- Lid over an opening in the roof of a dark measuring chamber. Through the opening staff wipe up spills, clean a lens and take out a dropped plate.
- The opening is 90 x 170 mm with 6 mm corners, in a flat plate 8 mm thick.
- No room light may reach the chamber, where single photons are counted.
- Staff take the lid off and put it back by hand, without tools.
- Below, the tallest plates pass 3 mm under the roof plate.
- Above, 90 mm are free. Beside the opening, 10 mm are free on one long side and 18 mm on the other.
- It is wiped with 70% ethanol and sits under a closed hood, so nothing loads it but the hand that lifts it.
- 200 a year; the workshop has no hard moulds.

Light travels straight, so I make it turn a corner. A flange of 98 x 178 mm lies on the roof and covers the opening's edge by 4 mm. Below it a skirt fills the opening with 0.4 mm of play a side, over the full 8 mm of depth. Light would have to creep under the flange and then down that narrow gap. Black paint absorbs much of what enters.

The skirt ends flush with the roof's underside, which keeps the 3 mm over tall plates. It is 4.6 mm thick and hollow inside; the flange is 4 mm.

In use, the lid needs no catch. Its 91 cm³ weigh about 0.1 kg, and that holds it down. A rib 40 mm long and 6 mm thick stands 14 mm above the flange for two fingers.

Flange, skirt and grip come out of one silicone mould as a polyurethane casting, which suits a shop without hard moulds.

The model, in CadQuery:

```python
"""Service hatch."""

import cadquery as cq

SKIN = 4
PLATE = 8
SERVICE_HATCH = (-176, -86, 110, 280)


def block(x0, x1, y0, y1, z0, z1, r):
    return (
        cq.Workplane("XY", origin=((x0 + x1) / 2, (y0 + y1) / 2, z0))
        .rect(x1 - x0, y1 - y0)
        .extrude(z1 - z0)
        .edges("|Z")
        .fillet(r)
    )


left, right, front, rear = SERVICE_HATCH
x, y = (left + right) / 2, (front + rear) / 2

# a plug whose flange and skirt trap light
hatch = (
    block(left - 4, right + 4, front - 4, rear + 4, 0, SKIN, r=10)
    .union(block(left + 0.4, right - 0.4, front + 0.4, rear - 0.4, -PLATE, 0, r=5.6))
    .cut(block(left + 5, right - 5, front + 5, rear - 5, -PLATE, 0, r=2))
    .union(block(x - 20, x + 20, y - 3, y + 3, 0, 18, r=2.5))
)

result = hatch
```
